On a robot's tilting camera head, a stereo camera has to sit above a flat mounting plate. Two of these blocks, one near each end of the camera, hold it there.

Datum: the tilt axis's plane, on the plate's top face; x forward.

- Gap between plate and camera: 34 mm.
- Two M4 screws per block run up from the plate into the camera, at x = -7 and x = 21.
- The plate reaches from x = -41 to x = 45. The camera is 50 mm deep, centred at x = 7.
- Room across the robot: 24 mm per block.
- Camera and what it carries: 1 kg, tilted up to 90° either way.
- Indoors. Needed: 40 a year.

With the head tilted level, 10 N act some 75 mm from the plate, or 0.75 Nm shared by two blocks. On a 54 × 20 mm section that is under 0.1 MPa, so plastic is ample and keeps weight off the tilt motor. At 40 a year a printed ABS block needs no tool and no machining set-up.

It is 54 mm long, 2 mm beyond the camera at front and back, 20 mm wide and 34 mm high. Both 4.5 mm holes run its full height, so the screws clamp plate, block and camera in one stack. Printed standing, the holes come out upright and round, without supports, and the screws press the layers together. The upright corners are rounded to 4 mm.

The part in CadQuery (millimetres):

```python
"""Riser."""

import cadquery as cq

CLEAR = {2.5: 2.9, 3: 3.4, 4: 4.5, 5: 5.5, 6: 6.6, 8: 9, 12: 12.5}
YOKE_TOP = 70
HEAD_SHEET = 6
STEREO = (50, 175, 50)
STEREO_AT = 7
STEREO_BASE = 110


def make_riser():
    high = STEREO_BASE - YOKE_TOP - HEAD_SHEET
    return (
        cq.Workplane("XY", origin=(STEREO_AT, 0, 0))
        .box(STEREO[0] + 4, 20, high, centered=(True, True, False))
        .edges("|Z")
        .fillet(4)
        .faces(">Z")
        .workplane()
        .rarray(28, 1, 2, 1)
        .hole(CLEAR[4])
    )


result = make_riser()
```
